This part closes the front of a 36 Nm robot servomotor and bolts it to the robot. We need 10,000 a year. Distances run rearward from the mounting face.

- Robot: pad 192 mm square, bore 130 H7 for a 5 mm pilot, four M12 screws on a 215 mm circle. Gear oil fills the bore.
- Motor housing: starts at 14 mm, bore 181 mm, must seal. Its M8 threads lie 54.5 mm across and 87 mm out from the axis, repeated every 90 degrees.
- Shaft seal: 72 mm outside, from 0 to 8 mm.
- Ball bearing: 90 mm outside, from 11 to 34 mm, clamped from behind by a plate that must not bear on this part's end.
- A brake behind that plate is pulled forward by four M6 screws on a 102 mm circle, put in from the oil side with sealing washers.
- Loads: 108 Nm through the flange, 1.4 kN across the bearing.

At 10,000 a year a die casting in A380 pays for its tool, and only faces, seats and holes are machined. The flange is 14 mm thick at its edges and screw bosses. Pockets from behind leave a wall of about 4.4 mm, stiffened by 3.5 mm ribs.

A 100 mm hub carries the bearing and ends at 36 mm, 2 mm past it, so the clamping plate can reach in on a nose and press on the ring alone. A 3 mm land parts seal and bearing. Eight ribs tie the hub to the spigot, and four bosses on its rim guide the brake screws, whose heads sink into 13 mm counterbores.

The spigot is turned to 180.98 mm for a close fit, with a groove for a 1.5 mm O-ring. The M8 heads sit in notches 17 mm wide and 10 mm deep, below the mounting face. A closed notch would leave only 0.5 mm of metal at the flange's edge, so each is open to that edge.

CAD program (CadQuery, mm):

```python
"""Front shield. z = 0 is the flange face."""

import math
import cadquery as cq

FRAME = 192
FLANGE_T, FLANGE_R = 14, 14
MOUNT_PCD, MOUNT_D = 215, 14  # for M12 bolts
PILOT_D, PILOT_H = 130, 5  # j6; flange and pilot are the robot maker's own, for its joint casting, and no IEC size
RECESS_D, RECESS_DEPTH = 80, 3
TIE_ACROSS, TIE_OUT = 54.5, 87  # the four shield screws, set as a pinwheel
NOTCH_W, NOTCH_DEPTH = 17, 10
MOUNT_BOSS_D = 24
LEAD_IN = 0.5
CLEAR = {4: 4.5, 6: 6.6, 8: 9}
TIE_SCREW = (8, 20)
STOCK = 0.6  # left on faces that are machined
DRAFT, CORE_DRAFT, CAST_R, ROOT_R = 1.5, 3, 1.5, 0.8
WALL, RIB_T, RIM_T, POCKET_R = 5, 3.5, 2.5, 1.5
SPIGOT_PLAY = 0.02  # off the shields' spigots: a transition fit, which the screws draw home
SEAT_H7 = 0.02
SPIGOT_D, SPIGOT_L, SPIGOT_BORE = 181, 8, 174.5
GROOVE_W = 2
GROOVE_D = 178.7
GROOVE_FROM = 3
SEAL, SEAL_AT = (50, 72, 8), 0  # DIN 3760, flush with the flange face
SEAL_STOP_D = 67
FRONT_BEARING, FRONT_BEARING_AT = (40, 90, 23), 11  # 6308
BRAKE_PCD, BRAKE_CBORE_D, BRAKE_CBORE_DEPTH = 102, 13, 13
BRAKE_SCREW = (6, 40)
FRONT_HUB_D, FRONT_BOSS_D, FRONT_HUB_END = 100, 18, 36


def polar(radius, angle):
    return radius * math.cos(math.radians(angle)), radius * math.sin(math.radians(angle))


def lean(depth, angle):
    """How far a drafted or conical face moves over a depth."""
    return depth * math.tan(math.radians(angle))


TIES = [(TIE_ACROSS, TIE_OUT), (-TIE_OUT, TIE_ACROSS), (-TIE_ACROSS, -TIE_OUT), (TIE_OUT, -TIE_ACROSS)]
MOUNTS = [polar(MOUNT_PCD / 2, 45 + 90 * k) for k in range(4)]
BRAKE_HOLES = [polar(BRAKE_PCD / 2, 45 + 90 * k) for k in range(4)]


def level(z):
    """A workplane at height z."""
    return cq.Workplane("XY", origin=(0, 0, z))


def half_section(corners):
    """A section revolved about z. Corners are (radius, z) or (radius, z, fillet)."""
    section = cq.Sketch().polygon([corner[:2] for corner in (*corners, corners[0])])
    for radius, z, rounding in (corner for corner in corners if len(corner) == 3):
        section = section.vertices(cq.selectors.NearestToPointSelector((radius, z, 0))).fillet(rounding).reset()
    return cq.Workplane("XZ").placeSketch(section).revolve(360, (0, 0, 0), (0, 1, 0))


def spigot_profile(face, way):
    """A shield's turned spigot with its O-ring groove, from the face at z = face to its tip."""
    r, groove = (SPIGOT_D - SPIGOT_PLAY) / 2, GROOVE_D / 2
    steps = [(r, 0), (r, GROOVE_FROM), (groove, GROOVE_FROM), (groove, GROOVE_FROM + GROOVE_W), (r, GROOVE_FROM + GROOVE_W),
             (r, SPIGOT_L - 0.8), (r - 0.8, SPIGOT_L)]
    return [(radius, face + way * z) for radius, z in steps]


def rounded_pockets(centres, radius, z):
    """The outlines, at height z, that a circle sweeps when its centre roams over this sketch."""
    place = cq.Location(cq.Vector(0, 0, z))
    return [face.outerWire().offset2D(radius)[0].moved(place) for face in centres if face.Area() > 2]


def arc_slot(radius, half_angle, half_width, z):
    """The outline, at height z, of a slot bent round the z axis."""
    inner, outer = radius - half_width, radius + half_width
    return (
        level(z)
        .moveTo(*polar(outer, -half_angle))
        .threePointArc(polar(outer, 0), polar(outer, half_angle))
        .tangentArcPoint(polar(inner, half_angle), relative=False)
        .threePointArc(polar(inner, 0), polar(inner, -half_angle))
        .tangentArcPoint(polar(outer, -half_angle), relative=False)
        .close()
        .val()
    )


def drafted_pocket(mouth, floor):
    """A pocket from the outline of its mouth down to that of its floor, rounded at the root."""
    return cq.Workplane(obj=cq.Solid.makeLoft([mouth, floor], True)).faces("<Z").edges().fillet(ROOT_R)


def join_with_root(body, feature, radius):
    """Fuse a feature to the body and fillet the edges where the two meet."""
    own_edges = cq.Compound.makeCompound(body.edges().vals() + feature.edges().vals())

    def is_joint(edge):
        middle = cq.Vertex.makeVertex(*edge.positionAt(0.5).toTuple())
        return own_edges.distance(middle) > 1e-3

    return body.union(feature).edges().filter(is_joint).fillet(radius).clean()


def front_shield_casting():
    """The front shield as it leaves the die, which parts at the flange's back."""
    back, front, nose, end = FLANGE_T + STOCK, -STOCK, -PILOT_H - STOCK, FRONT_HUB_END + STOCK
    pilot, spigot, tip = PILOT_D / 2 + STOCK, SPIGOT_D / 2 + STOCK, FLANGE_T + SPIGOT_L + STOCK
    recess, seal, stop, seat = (d / 2 - STOCK for d in (RECESS_D, SEAL[1], SEAL_STOP_D, FRONT_BEARING[1]))
    step, seal_end, shoulder = RECESS_DEPTH - PILOT_H - STOCK, SEAL_AT + SEAL[2] - STOCK, FRONT_BEARING_AT + STOCK
    hub, wall, plate, dish, rim = FRONT_HUB_D / 2, SPIGOT_BORE / 2, front + WALL, nose + WALL, RIM_T + POCKET_R

    flange = cq.Sketch().rect(FRAME, FRAME).vertices().fillet(FLANGE_R).reset()
    casting = (
        level(back).placeSketch(flange).extrude(front - back, taper=DRAFT)
        .union(half_section([(0, nose), (pilot, nose), (pilot + lean(PILOT_H, CORE_DRAFT), front), (0, front)]))
        .union(half_section([(0, back), (spigot + lean(SPIGOT_L, DRAFT), back), (spigot, tip), (hub + 2, tip), (hub + 2, end), (0, end)]))
    )
    # The dish between hub and spigot
    casting = casting.cut(
        half_section([(hub, end), (hub + lean(end - dish, DRAFT), dish, CAST_R), (pilot - WALL, dish, CAST_R), (pilot - WALL + 2, plate, CAST_R),
                      (wall - lean(tip - plate, DRAFT), plate, CAST_R), (wall, tip), (wall, end + 1), (hub - 1, end + 1), (hub - 1, end)])
    )
    # Four bosses for the brake screws, and eight ribs
    root = dish - 1
    boss_r = FRONT_BOSS_D / 2 - 0.5
    boss = (
        level(end)
        .circle(boss_r)
        .workplane(offset=root - end)
        .circle(boss_r + lean(end - root, DRAFT))
        .loft(ruled=True)
        .val()
    )
    bosses = cq.Workplane("XY").pushPoints(BRAKE_HOLES).eachpoint(lambda place: boss.moved(place), True)
    casting = join_with_root(casting, bosses, ROOT_R)
    rib_l, rib_t, widening = wall - hub + 2, RIB_T - 0.5, 2 * lean(FLANGE_T - root, DRAFT)
    rib = (
        level(FLANGE_T)
        .rect(rib_l, rib_t)
        .workplane(offset=root - FLANGE_T)
        .rect(rib_l + widening, rib_t + widening)
        .loft(ruled=True)
        .val()
    )
    ribs = cq.Workplane("XY").polarArray((hub + wall) / 2, 22.5, 360, 8).eachpoint(lambda place: rib.moved(place), True)
    casting = join_with_root(casting, ribs, ROOT_R)
    # Cored bore, and pockets round the seal's seat; the bearing rests on the webs between them
    casting = casting.cut(
        half_section([(0, nose), (recess, nose), (recess - lean(RECESS_DEPTH, CORE_DRAFT), step), (seal, step),
                      (seal - lean(seal_end - step, CORE_DRAFT), seal_end), (stop, seal_end), (stop - 0.3, shoulder),
                      (seat - lean(end - shoulder, DRAFT), shoulder), (seat, end), (0, end)])
    )
    middle, floor = SEAL[1] / 2 + 5, dish + 1.5
    seal_pocket = drafted_pocket(
        arc_slot(middle, 37, 4.8 / 2, shoulder),
        arc_slot(middle, 37, 4.8 / 2 - lean(shoulder - floor, 2), floor),
    )
    for k in range(4):
        casting = casting.cut(seal_pocket.rotate((0, 0, 0), (0, 0, 1), 90 * k))
    # Pockets in the corners, round the bosses of mounting holes and shield screws
    corners = (
        cq.Sketch()
        .rect(FRAME - 2 * rim, FRAME - 2 * rim).vertices().fillet(FLANGE_R - rim).reset()
        .circle(spigot + 0.3 + POCKET_R, mode="s")
        .push(MOUNTS).circle(MOUNT_BOSS_D / 2 + POCKET_R, mode="s").reset()
        .push(TIES).circle(NOTCH_W / 2 + rim, mode="s").reset()
        .rect(2 * FRAME, RIB_T + 2 * POCKET_R, 45, mode="s")
        .rect(2 * FRAME, RIB_T + 2 * POCKET_R, 135, mode="s")
        .clean()
    )
    mouths = rounded_pockets(corners, POCKET_R, back)
    floors = rounded_pockets(corners, POCKET_R - lean(back - plate, DRAFT), plate)
    for pocket_mouth, pocket_floor in zip(mouths, floors):
        casting = casting.cut(drafted_pocket(pocket_mouth, pocket_floor))
    # Notches for the shield screws, open to the edges
    narrowing = 2 * lean(NOTCH_DEPTH - front, CORE_DRAFT)
    notch = (
        level(front)
        .center(TIE_ACROSS, TIE_OUT + NOTCH_W / 2)
        .slot2D(2 * NOTCH_W, NOTCH_W, 90)
        .workplane(offset=NOTCH_DEPTH - front)
        .slot2D(2 * NOTCH_W - narrowing, NOTCH_W - narrowing, 90)
        .loft(ruled=True)
    )
    for k in range(4):
        casting = casting.cut(notch.rotate((0, 0, 0), (0, 0, 1), 90 * k))
    # Cored leads of the drilled holes
    return (
        casting
        .cut(level(front).pushPoints(MOUNTS).circle(MOUNT_D / 2 - STOCK / 2).extrude(back - front, taper=CORE_DRAFT))
        .cut(level(nose).pushPoints(BRAKE_HOLES).circle(BRAKE_CBORE_D / 2 - STOCK / 2).extrude(BRAKE_CBORE_DEPTH, taper=CORE_DRAFT))
        .cut(level(end).pushPoints(BRAKE_HOLES).circle(CLEAR[BRAKE_SCREW[0]] / 2 - STOCK / 3)
             .extrude(nose + BRAKE_CBORE_DEPTH - end, taper=DRAFT))
    )


def front_bore_profile():
    """Seal recess, seal seat, stop and bearing seat, from the pilot's face to the hub's end."""
    recess, seal, stop, seat = RECESS_D / 2, SEAL[1] / 2, SEAL_STOP_D / 2, (FRONT_BEARING[1] + SEAT_H7) / 2
    step, seal_end = RECESS_DEPTH - PILOT_H, SEAL_AT + SEAL[2]
    return [(recess + LEAD_IN, -PILOT_H), (recess, LEAD_IN - PILOT_H), (recess, step), (seal + LEAD_IN, step), (seal, step + 1), (seal, seal_end),
            (stop, seal_end), (stop, FRONT_BEARING_AT), (seat, FRONT_BEARING_AT), (seat, FRONT_HUB_END - 1), (seat + LEAD_IN, FRONT_HUB_END)]


pilot, tip, before, behind = PILOT_D / 2, FLANGE_T + SPIGOT_L, -PILOT_H - 2, FRONT_HUB_END + 2
bore = front_bore_profile()
shield = front_shield_casting().cut(
    half_section([(0, before), (FRAME, before), (FRAME, 0), (pilot, 0), (pilot, 1 - PILOT_H), (pilot - 1, -PILOT_H), *bore,
                  (SPIGOT_BORE / 2 - 4, FRONT_HUB_END), (SPIGOT_BORE / 2 - 4, tip), *spigot_profile(FLANGE_T, 1)[::-1],
                  (FRAME, FLANGE_T), (FRAME, behind), (0, behind)])
)
pilot_face = cq.Workplane(cq.Plane(origin=(0, 0, -PILOT_H), xDir=(1, 0, 0), normal=(0, 0, -1)))
shield = (
    shield
    .copyWorkplane(level(FRONT_HUB_END)).pushPoints(MOUNTS).hole(MOUNT_D)
    .copyWorkplane(level(FRONT_HUB_END)).pushPoints(TIES).hole(CLEAR[TIE_SCREW[0]])
    .copyWorkplane(pilot_face).pushPoints(BRAKE_HOLES).cboreHole(CLEAR[BRAKE_SCREW[0]], BRAKE_CBORE_D, BRAKE_CBORE_DEPTH)
)

result = shield
```
